In a robot arm's roll joint, this piece clamps the fixed gear ring and carries the output bearing. Heights count from the ring's upper face.
- Gear ring: 60 mm across. Twelve M3 screws rise through it on a 54 mm circle, first at 15°, and end 5.7 mm up; each pulls 2.2 kN.
- Motor housing: its rim surrounds this piece with a 60 mm bore up to 3.2 mm. No grease may pass there.
- Crossed roller bearing 50 × 66 × 8: from 9.9 to 17.9 mm. Its inner ring, 57.5 mm across, stands still and is held by an M50 × 0.75 nut, 3 mm high.
- A flexing gear cup, 43.2 mm across, turns inside. The output hub turns above 21.4 mm.
- The turning bearing ring leaves 63 mm diameter up to 7.5 mm, then 61 mm.
- Load: 91 N m of tilt with 193 N sideways and 157 N along the axis.
- 40 a year.

Tilt is the main load, and there is little room between cup and bearing. A 45 mm bore leaves the cup 0.9 mm a side and the nose a 2.5 mm wall. At the nose's root 91 N m gives 91,000 / 4,220 = 22 MPa. I turn it from 7075, which also suits the fine thread and the short M3 threads.

A 56.8 mm shoulder backs the inner ring and stays clear of the outer one. The nose ends at 20.9 mm, 0.5 mm under the hub, and a relief lets the M50 thread run out.

The lower end is a 59.97 mm pilot. Its groove takes a 1 mm O-ring, squeezed by 0.2 mm in the rim. The twelve M3 holes are blind, 6.5 mm deep, so grease can't follow the threads. Only 0.7 mm remains between thread and groove, the thinnest spot. Tilt adds 2 × 91 / (12 × 0.027) = 0.6 kN to the worst screw, well under its preload.

The model, in CadQuery:

```python
"""Large roll gear housing."""

import cadquery as cq

FIT = 0.03  # comes off the diameter of a pilot or a bonded shaft
LEAD = 0.4  # lead-in chamfer
SUNK = 0.3  # a countersunk head lies so far under its face

# Gear
gear_od, cup = 60, 21.4
pcd, screws, start = 54, 12, 15

# crossed roller bearings
rollers_bore, rollers_od, rollers_wide = 50, 66, 8

# Large roll
plate, tie, cavity = -34.6, 40, 45
flange, groove, cord, nut_wide = 8.3, (1, 2.4), 1, 3


def roller_track(bore, od):
    return (bore + od) / 4


nut = cup - 0.5 - nut_wide
rollers = nut - rollers_wide
top = nut + nut_wide

outside, nose, shoulder = (gear_od - FIT) / 2, rollers_bore / 2, roller_track(rollers_bore, rollers_od) - 0.6
(low, high), root, relief = groove, gear_od / 2 - 0.8 * cord, nut - 1.2

# Half section, as (radius, height)
section = [
    (cavity / 2, 0),
    (outside - 0.3, 0),
    (outside, 0.3),
    (outside, low),
    (root, low),
    (root, high),
    (outside, high),
    (outside, flange - 0.5),
    (outside - 0.5, flange),
    (shoulder, flange),
    (shoulder, rollers),
    (nose, rollers),
    (nose, relief),
    (nose - 0.55, relief),
    (nose - 0.55, nut),
    (nose, nut),
    (nose, top - LEAD),
    (nose - LEAD, top),
    (cavity / 2 + 0.3, top),
    (cavity / 2, top - 0.3),
]
housing = cq.Workplane("XZ").polyline(section).close().revolve(360, (0, 0, 0), (0, 1, 0))

# Tie screws, from below
holes = (
    cq.Workplane("XY")
    .polarArray(pcd / 2, start, 360, screws)
    .circle(3 / 2)
    .extrude(tie + plate + SUNK + 0.8)
)
housing = housing.cut(holes)

result = housing
```
